Behind the arm, our tracked robot's deck has a notch over the battery's terminals. It needs a cover that comes off without disturbing the deck; 20 a year.

Measure x aft from the notch's front edge and y from the centre line, in mm. The notch is 420 wide and open aft, where the deck ends at x 109. The deck plate round it is 6.35 thick, and your top face should be level with it. Below is a foam gasket with a 2.5 spacer at every screw, on a steel frame with eight M6 threads at x 10 and 88, y ±66 and ±197. The frame's opening runs from x 20 to 78 and is 402 wide.

A 0.2 kg camera's bracket is held from above by two M5 screws at x 24, y ±22. Somebody may kneel here with 1 kN. Rain and hosing; nothing should catch a cable that drags across.

Level with a 6.35 mm deck and on the same gasket means the same thickness, so I cut the lid from 6.35 mm 6061 aluminium plate. It is light to lift off and strong enough to kneel on. The foam is soft, so the lid rests on the spacers, which are up to 132 mm apart. Between them 1 kN gives 1,000 × 132 / 4 = 33 Nm. Across the lid's 108.5 mm that is about 45 MPa, or 90 if a knee at one edge loads only half of it, and 6061 in temper T6 yields at about 240.

The lid measures 108.5 × 419 mm, which leaves 0.5 at each edge that faces the deck. Its corners have a 3 mm radius.

Eight countersunk holes take the M6 screws flush, so a dragged cable finds no heads. The countersink is 3.4 deep and leaves 2.9 mm of plate under it. The camera's two M5 threads are tapped straight into the plate, which gives nearly eight turns and needs no nuts over live terminals. They go right through above the frame's opening, and hose water could creep down them, so the camera's screws and the lid's own go in with medium threadlocker, which also seals. A hand key still undoes them, and they get fresh threadlocker each time they go back. Laser cutting, countersinking and tapping need no tooling. The edges are broken, because people handle this piece often, and it is powder coated.

The model, in build123d:

```python
"""Deck lid. Opens over the battery's terminals, main fuse and screws.

Here x runs aft from the hull's front, so the notch's front edge is at x = 556; the lid's underside is at z = 0.
"""

from math import atan2, cos, degrees, hypot, radians, sin
from build123d import *

T64 = 6.35
CLEAR = {3: 3.4, 4: 4.5, 5: 5.5, 6: 6.6, 8: 9, 10: 11, 12: 13.5}
SUNK = 2.24  # ISO 10642: head over thread diameter
SIDES = (-1, 1)
DECK_REAR = 665
LID_X, LID_HALF, SEAM = 556, 210, 0.5
LID_SCREWS = [(x, s * y) for s in SIDES for x in (566, 644) for y in (66, 197)]
CAMERAS = [(68, -378, 0), (68, 378, 0), (622, 0, 180)]  # x, y, heading
BRACKET_FOOT_HOLES = [(42, s * 22) for s in SIDES]


def polar(r, angle, centre=(0, 0)):
    return centre[0] + r * cos(radians(angle)), centre[1] + r * sin(radians(angle))


def turned_by(point, angle, origin=(0, 0)):
    return polar(hypot(*point), angle + degrees(atan2(point[1], point[0])), origin)


def outline(corners):
    """A polygon through (x, y) or (x, y, corner radius)."""
    with BuildSketch() as sketch:
        Polygon(*[c[:2] for c in corners], align=None)
        for x, y, r in (c for c in corners if len(c) == 3):
            fillet(sketch.vertices().sort_by_distance((x, y, 0))[0], r)
    face = sketch.face()
    return face if face.normal_at().Z > 0 else -face


def countersunk(d, t):
    """The cutter for an ISO 10642 screw through a plate whose face is at z = 0."""
    head, r = SUNK * d / 2, CLEAR[d] / 2
    with BuildPart() as cutter:
        revolve(Plane.XZ * outline([(0, 0), (head, 0), (r, r - head), (r, -t), (0, -t)]), Axis.Z)
    return cutter.part


def holes(places, d):
    """Cuts round holes in the open sketch."""
    with Locations(*places):
        Circle(d / 2, mode=Mode.SUBTRACT)


CAMERA_FEET = [turned_by(p, heading, (x, y)) for x, y, heading in CAMERAS for p in BRACKET_FOOT_HOLES]

with BuildPart() as piece:
    with BuildSketch():
        with Locations(((LID_X + SEAM + DECK_REAR) / 2, 0)):
            RectangleRounded(DECK_REAR - LID_X - SEAM, 2 * (LID_HALF - SEAM), 3)
        holes(CAMERA_FEET[4:], 5)  # M5, right through: the camera's screws and the lid's own get medium threadlocker, which also seals
    extrude(amount=T64)
    with Locations([(x, y, T64) for x, y in LID_SCREWS]):
        add(countersunk(6, T64), mode=Mode.SUBTRACT)

result = piece.part
```
